- Sits between a round collar and the outside of a thin conical lampshade, and spreads the clamp's force into the wall.
- Datum: the centre of the shade's 10.5 mm side hole.
- Shade: 1 mm aluminium. Its outside radius is 33.2 mm at the hole, and the cone's half angle is 3.7 degrees.
- Collar: 14 mm across, with a flat face whose edge is chamfered 0.6 mm.
- A 10 mm tail with two flats 6.9 mm apart passes through. The shade must not turn on it.
- Loads: about 1,500 N of clamping, 0.8 N m while the user tilts the shade by hand, and up to 5 N m when the user pushes it on against the tilt's stop.
- In plain sight, indoors, bright metal.
- 20,000 a year.

A 14 mm collar pressed straight on a 1 mm curved wall would dent it. This plate gives the collar a flat seat and the shade a curved one. It is 34 mm long along the cone: 5 N m at the tilt's stop then presses with about 147 N at its ends, against 357 N across the collar alone.

It is 2.5 mm DC01 steel, 15 mm wide, nickel-plated. The inner curve is a plain cylinder of 34.3 mm radius, the cone's own radius at the plate's wide end. A tighter curve would ride on its edges there. At the narrow end the edges stand off by only about 0.06 mm.

The collar's seat is a flat coined 0.6 mm into the back, just wide enough for the chamfered face. The key hole is 10.4 x 7.2 mm, so the tail's flats hold the plate in line. It is pierced after coining, as the moving metal would otherwise close it.

The part in CadQuery (millimetres):

```python
"""Saddle."""

from math import atan, cos, tan
import cadquery as cq

KEY_HOLE = (10.4, 7.2, 1.6)
SADDLE_L, SADDLE_W, SADDLE_T, SADDLE_CORNER = 34, 15, 2.5, 3
LAND_D, LAND_DEPTH = 14.4, 0.6                  # flat seat for the collar in the saddle's back
SHADE_L = 192
MOUTH_D = 80
TOP_D = 55
MOUNT_Z = 105
TAPER = atan((MOUTH_D - TOP_D) / 2 / SHADE_L)
MOUNT_R = MOUTH_D / 2 - MOUNT_Z * tan(TAPER)
SADDLE_R = MOUNT_R / cos(TAPER) + SADDLE_L / 2 * tan(TAPER)

outline = (
    cq.Workplane("XY")
    .box(SADDLE_L, SADDLE_W, 4 * SADDLE_T)
    .edges("|Z").fillet(SADDLE_CORNER)
)
key_hole = (
    cq.Workplane("XY")
    .box(KEY_HOLE[0], KEY_HOLE[1], 4 * SADDLE_T)
    .edges("|Z").fillet(KEY_HOLE[2])
)
land = (
    cq.Workplane("XY", origin=(0, 0, LAND_DEPTH - SADDLE_T))
    .circle(LAND_D / 2)
    .extrude(-SADDLE_T)
)

saddle = (
    cq.Workplane("YZ")
    .center(0, SADDLE_R)
    .circle(SADDLE_R + SADDLE_T)
    .circle(SADDLE_R)
    .extrude(SADDLE_L, both=True)
    .intersect(outline)
    .cut(key_hole)
    .cut(land)
)

result = saddle
```
